A robot's hollow upper arm has a cable window, 84 wide and 60 high, in a flat machined face. This part closes it and carries the conduit fitting through which nine leads enter.

From the window's centre: M5 threads, 11 deep, at 51 to each side. The flat seat reaches 62 to each side, 40 up and 64 down. Seen from outside, an earth screw with a 10 mm washer sits 16 to the right and 52 down; stay at least 6 above its axis.

The fitting stands in the middle. It has an M32 x 1.5 thread 15 long, a 41 mm hexagon outside and a locknut 7 thick inside. It leans, and ends about 60 mm out; the swaying conduit can pull there with 50 N. One lead, Ø3, must come back out beside the fitting to reach the earth screw. 300 a year, for a dusty hall.

The fitting's thread sets the thickness: 15 mm less 7 for the locknut leaves 8. I cut the part from 8 mm acetal sheet by laser and drill the small holes. Acetal needs no paint, and its edge is kind to the earth lead.

Strength is ample. The pull of 50 N at 60 mm bends the section beside the hole by 50 × 60 / (43.5 × 8² / 6) = 6.5 MPa, about a tenth of what acetal bears.

The outline is 120 x 76 with 8 mm corners. It laps the window by 8 mm above and below and by 18 at the sides, where the two screws sit, and its lower edge stays 14 mm from the earth screw's axis. The middle hole is Ø32.5. The earth lead comes out through a Ø5 hole, 33 to the left and 20 down, clear of the hexagon.

The model, in CadQuery:

```python
"""Conduit plate. The origin is at the window's centre, on the arm's face, and z looks outward; seen from outside, x looks left and y down."""

import cadquery as cq

CLEAR = {3: 3.4, 4: 4.5, 5: 5.5, 6: 6.6, 8: 9, 10: 11, 12: 13.5, 16: 18}

EARTH_D = 3
FITTING_THREAD = 32
GUIDE_SPAN = 102

GUIDE_T = 8
GUIDE_HALF = (60, 38)
GUIDE_BOLTS = [(-GUIDE_SPAN / 2, 0), (GUIDE_SPAN / 2, 0)]
EARTH_WAY = (33, 20)  # the upper arm's earth lead comes back out through the conduit plate

result = (
    cq.Workplane("XY")
    .box(2 * GUIDE_HALF[0], 2 * GUIDE_HALF[1], GUIDE_T, centered=(True, True, False))
    .edges("|Z")
    .fillet(8)
    .faces(">Z")
    .workplane(origin=(0, 0, GUIDE_T))
    .tag("face")
    .hole(FITTING_THREAD + 0.5)
    .workplaneFromTagged("face")
    .pushPoints(GUIDE_BOLTS)
    .hole(CLEAR[5])
    .workplaneFromTagged("face")
    .pushPoints([EARTH_WAY])
    .hole(EARTH_D + 2)
)
```
